A compression spring that snaps a switch over needs a part to pass its force, 60 to 206 N, to a moving 8 mm pin and to guide the coils from that end. From the pin's centre, the spring's near end sits 28 mm away and a fixed 7.1 mm post stands in line beyond it, 80 mm off at rest and 67 mm at dead centre; the spring is 18 mm outside with a 13.2 mm bore. A 1.5 mm thick strip hinged on the post shares the bore and slides flat against this part, and both must fit the pin's 3.3 mm bearing length. It is greased, works indoors, and is needed 2,000 times a year.

Two flat strips sliding on each other can guide the spring and shorten with it, so this half is a plain laser-cut blank of 1.5 mm S235, zinc plated. With the other strip it makes 3 mm, which fits the pin's 3.3 mm.

The spring always presses the plate towards the pin, so an open fork is enough. Its round bottom bears on the pin at 206 / (8 x 1.5) = 17 MPa.

The head is 20 mm wide and the tongue 12.4 mm. The shoulders between them, 28 mm from the pin, support the full width of the wire. The two strips together measure 12.8 mm across their diagonal and so slide freely in the 13.2 mm bore.

The tongue ends 62.2 mm from the pin. At dead centre it reaches right through the spring and still clears the post by about 1.2 mm.

The part in OpenSCAD (millimetres):

```openscad
// Spring plate.

$fn = 96;

T = 1.5;
PIN = 8;
PLATE_SHOULDER = 28;
ROD_W = 12.4;
ROD_SLOT = 9.2;
MAIN_SPRING_OUTER = 18;
LEVER_R = 8;

function rect(x0, x1, y0, y1) = [[x0, y0], [x1, y0], [x1, y1], [x0, y1]];

// A polygon with its corners rounded.
module outline(points, r = 0) {
    offset(r = r) offset(delta = -r) polygon(points);
}

// A slot along x, with its end arcs centred on x0 and x1.
module slot(x0, x1, width) {
    hull()
        for (x = [x0, x1])
            translate([x, 0]) circle(d = width);
}

// One of the two strips that slide on each other in the main spring; each has shoulders for one of its ends.
module spring_guide(shoulder, length) {
    outline(rect(-LEVER_R, shoulder, -MAIN_SPRING_OUTER / 2 - 1, MAIN_SPRING_OUTER / 2 + 1), 1);
    slot(0, length, ROD_W);
}

translate([0, 0, -T])
    linear_extrude(height = T)
        difference() {
            spring_guide(PLATE_SHOULDER, 2 * PLATE_SHOULDER);
            slot(-LEVER_R - (PIN - ROD_SLOT) / 2, (PIN - ROD_SLOT) / 2, ROD_SLOT);
        }
```
